Inside the hollow plastic head of a greeter robot, a 170 g display must be held just behind the face without any screw showing there. From the centre of the head, the display's back is an upright plane 58 mm ahead, with M3 threads 10 mm to each side at 19 mm above and 17 mm below centre. The only firm mounting is the underside of the head's neck floor, 136.6 mm below centre, with M3 threads 12 mm to each side and 36 mm ahead; that floor has an opening 44 mm wide and 48 mm long, its middle 3 mm ahead of centre, through which this part must enter from below. The robot rolls over sills all day in dry rooms, so allow one g in any direction. We build 500 a year.

The support is screwed on below the neck floor but works above it, so it has to rise through the opening. A 36 mm strip of 2 mm aluminium 5052 does this with three bends; it is laser-cut and tumbled.

A toe lies under the floor and takes the two screws from below. The strip then rises 21 mm ahead of centre, inside the opening's front edge at 27 mm. At 60 mm below centre it steps forward to the display's back, and ends 28 mm above centre, past the upper screws. The step makes the strip 38 mm deep overall, which still passes the 48 mm opening, and its width passes the 44 mm one.

One g forward puts 1.7 N about 139 mm above the toe, and the display's weight hangs 44 mm ahead of the strip: 1.7 × (139 + 44) / 24 mm³ = 13 MPa at the foot. The 3.4 mm holes give the M3 screws a little play, to line the display up with the face.

CAD program (CadQuery, mm):

```python
"""Display mast."""

import math
import cadquery as cq

NECK_TOP = 1266
NECK_BORE = 99
NECK_LEAD_IN = 2
CLEAR = {3: 3.4, 4: 4.5, 5: 5.5, 6: 6.6, 8: 9}  # ISO 273 clearance holes
HEAD_R, HEAD_HALF_HEIGHT = 117.5, 123
HEAD_WALL = 5
HEAD_Z = NECK_TOP + HEAD_HALF_HEIGHT * math.sqrt(1 - ((NECK_BORE / 2 + NECK_LEAD_IN) / HEAD_R) ** 2)  # the ball rests in the neck's rim
FACE_Z = 1
FACE_Y = -78
SPIGOT_LENGTH = 26
SPIGOT_END = NECK_TOP - SPIGOT_LENGTH - HEAD_Z
MAST_SCREWS = [(-12, -36), (12, -36)]
DISPLAY, DISPLAY_SCREWS = (140, 80, 14), [(x, z) for x in (-10, 10) for z in (-18, 18)]
MAST_WIDTH, MAST_Y, MAST_KNEE_Z, MAST_TOP, MAST_TOE_Y = 36, -21, -60, 28, -43
THIN = 2

DISPLAY_BACK = FACE_Y + HEAD_WALL + 1 + DISPLAY[2]  # the display stands 1 behind the face's wall, so the mast's bends need not fit it into the opening in that wall

foot, top = SPIGOT_END - THIN / 2, DISPLAY_BACK + THIN / 2
half = THIN / 2

# the corners (y, z) inside and outside each bend, from the foot up
inner = [(MAST_Y - half, foot + half), (MAST_Y - half, MAST_KNEE_Z - half), (top + half, MAST_KNEE_Z + half)]
outer = [(MAST_Y + half, foot - half), (MAST_Y + half, MAST_KNEE_Z + half), (top - half, MAST_KNEE_Z - half)]

mast = (
    cq.Workplane("YZ")
    .polyline([
        (MAST_TOE_Y, foot - half),
        outer[0],
        outer[1],
        inner[2],
        (top + half, MAST_TOP),
        (top - half, MAST_TOP),
        outer[2],
        inner[1],
        inner[0],
        (MAST_TOE_Y, foot + half),
    ])
    .close()
    .extrude(MAST_WIDTH / 2, both=True)
)

# bent to an inside radius of the sheet's thickness
for corners, radius in ((inner, THIN), (outer, 2 * THIN)):
    for y, z in corners:
        mast = mast.edges("|X").edges(cq.selectors.NearestToPointSelector((0, y, z))).fillet(radius)

mast_holes = (
    cq.Workplane("XY", origin=(0, 0, foot))
    .pushPoints(MAST_SCREWS)
    .circle(CLEAR[3] / 2)
    .extrude(THIN, both=True)
)
display_holes = (
    cq.Workplane("XZ", origin=(0, top, FACE_Z))
    .pushPoints(DISPLAY_SCREWS)
    .circle(CLEAR[3] / 2)
    .extrude(THIN, both=True)
)

result = mast.cut(mast_holes).cut(display_holes)
```
